On a stack conveyor, a belt 30 mm wide and 4 thick slides along the top of a 40 mm wide aluminium profile and must neither rub on the metal nor wander off it. The profile is 4,550 mm long and has a dovetail groove along its middle, 12 wide at the mouth, 16 at the floor and 4 deep, with 4 mm of aluminium under it; the belt's underside runs 4 mm above the profile, and nothing but the belt may touch the stacks of up to 20 kg. There are three such profiles in each machine, the hall is between 10 and 35 °C, and 270 pieces are wanted a year.

Polyethylene slides well against a belt and needs no grease near tinplate, so the strip is a sawn length of HDPE belt guide profile. Its tail fits the dovetail with 0.2 mm of play each side and holds it down along the whole length.

The belt runs on a 4 mm thick floor between two lips, with 1 mm of play on each side. The lips rise 2.5 mm, which is 1.5 below the belt's top, so a stack never touches them.

Heat decides the length and the fixing. Three strips of 1,512 mm with 5 mm gaps fill a profile. From 20 to 35 °C a strip grows by about 1,512 x 0.00018 x 15 = 4 mm, which the gap takes. For that it must be free to slide, so a single countersunk M4 screw holds it at its middle, with the head below the belt.

Without this screw the belt would drag the strip along its groove. Its hole is 4.5 mm, right through the middle of the strip's length and width, and countersunk at 90° to 10 mm from the belt's side. In a plain hole the head, 9 mm across, would stand 2.2 mm up into the belt; so it lies 0.5 mm below the floor on which the belt slides.

The model, in build123d:

```python
"""Wear strip. Slid into the lane and screwed at its middle only, so that it can expand."""

from build123d import *

BELT_W = 30
LANE_W = 40
STRIP_T = 4
STRIP_L = 1512
STRIP_LIP = 2.5
DOVETAIL = (12, 16, 4)
SCREW_HOLE = (4.5, 10)  # for a countersunk M4 screw: its bore, and its width at the belt's floor
CUT = Mode.SUBTRACT


def about(size, middle=0):
    return (middle - size / 2, middle + size / 2)


def size_of(span):
    return span[1] - span[0]


def pull(sketch, plane, span, mode=Mode.ADD):
    """Extrudes a flat sketch, laid on plane, over a span of the axis that is square to it."""
    axis = Vector(*(abs(v) for v in plane.z_dir))
    extrude(Pos(axis * span[0]) * plane.location * sketch, amount=size_of(span), dir=axis, mode=mode)


def turned(corners, mode=Mode.ADD):
    """Revolves (radius, z) corners about z."""
    with BuildSketch(Plane.XZ) as half:
        with BuildLine():
            Polyline(*corners, close=True)
        make_face()
    revolve(half.sketch, Axis.Z, mode=mode)


def strip_section():
    """Belt guide profile: its lips keep the belt on the lane."""
    mouth, floor, depth = DOVETAIL
    half = [(floor / 2 - 0.2, -depth), (mouth / 2 - 0.2, 0), (LANE_W / 2, 0), (LANE_W / 2, STRIP_T + STRIP_LIP), (BELT_W / 2 + 1, STRIP_T + STRIP_LIP), (BELT_W / 2 + 1, STRIP_T)]
    with BuildSketch() as section:
        Polygon(*half, *[(-y, z) for y, z in half[::-1]], align=None)
    return section.sketch


with BuildPart() as part:
    pull(strip_section(), Plane.YZ, about(STRIP_L))
    bore, sink = (d / 2 for d in SCREW_HOLE)
    turned([(0, -DOVETAIL[2]), (bore, -DOVETAIL[2]), (bore, STRIP_T - sink + bore), (sink, STRIP_T), (0, STRIP_T)], CUT)

result = part.part
```
